On a patient hoist, an aluminium sleeve rides up and down round a fixed, painted actuator tube of 35 mm diameter. We need a guide in the sleeve's lower end, so that metal never rubs the paint.

Heights are from the sleeve's bottom face:
- The sleeve's bore is 42.8 mm.
- A steel lifting tube, 42.4 mm outside, fills the bore from height 32 upward.
- An M5 screw enters radially at height 16; its tip stops 19.2 mm from the axis and can retain the guide.
- The sleeve is 52 mm wide outside, and the guide must stay within that width.

The main guide is elsewhere, but once that wears, up to 1.2 kN can press sideways here. Travel is 675 mm at 12 mm/s, without lubrication. Eighty a year.

Dry sliding on paint at low speed points to acetal, and the round shape to turning from bar.

The bore is 36 mm: 0.5 mm clear all round, so the bush stays off the tube while the main guide is sound and catches it when that wears. Then 1.2 kN over 35 × 36 mm of projected area is about 1 MPa, which acetal carries easily.

The outside is 42.6 mm, a free fit in the sleeve, and 32 mm long, up to the end of the lifting tube. A rim 48 mm in diameter and 4 mm high sits under the sleeve and stops the bush moving up. A 5.5 mm radial hole at height 16 takes the screw's tip, which keeps it from dropping or turning. The tip ends 1.2 mm short of the bore, so it can't scratch the actuator. Both bore edges are chamfered.

The model, in OpenSCAD:

```openscad
// Lift bush.

$fn = 96;

ACTUATOR_D = 35;
BOW_D = 42.4;
SLIDER_SCREWS = [16, 70, 230, 280];
// in the sleeve, under the tube's end; its rim shows below
LIFT_BUSH_L = 32;
LIFT_BUSH_RIM = [48, 4];
CLEAR_M5 = 5.5;

SLEEVE_BORE = BOW_D + 0.4;

module lift_bush() {
    r = (BOW_D + 0.2) / 2;
    bore = (ACTUATOR_D + 1) / 2;
    rim = LIFT_BUSH_RIM[0];
    high = LIFT_BUSH_RIM[1];

    difference() {
        rotate_extrude()
            polygon([
                [bore + 0.5, -high],
                [rim / 2 - 0.5, -high],
                [rim / 2, 0.5 - high],
                [rim / 2, 0],
                [r, 0],
                [r, LIFT_BUSH_L - 0.5],
                [r - 0.5, LIFT_BUSH_L],
                [bore + 0.5, LIFT_BUSH_L],
                [bore, LIFT_BUSH_L - 0.5],
                [bore, 0.5 - high]
            ]);

        // the tip of the lowest slider screw pegs it
        translate([-SLEEVE_BORE / 2, 0, SLIDER_SCREWS[0]])
            rotate([0, 90, 0])
                cylinder(d = CLEAR_M5, h = 6);
    }
}

lift_bush();
```
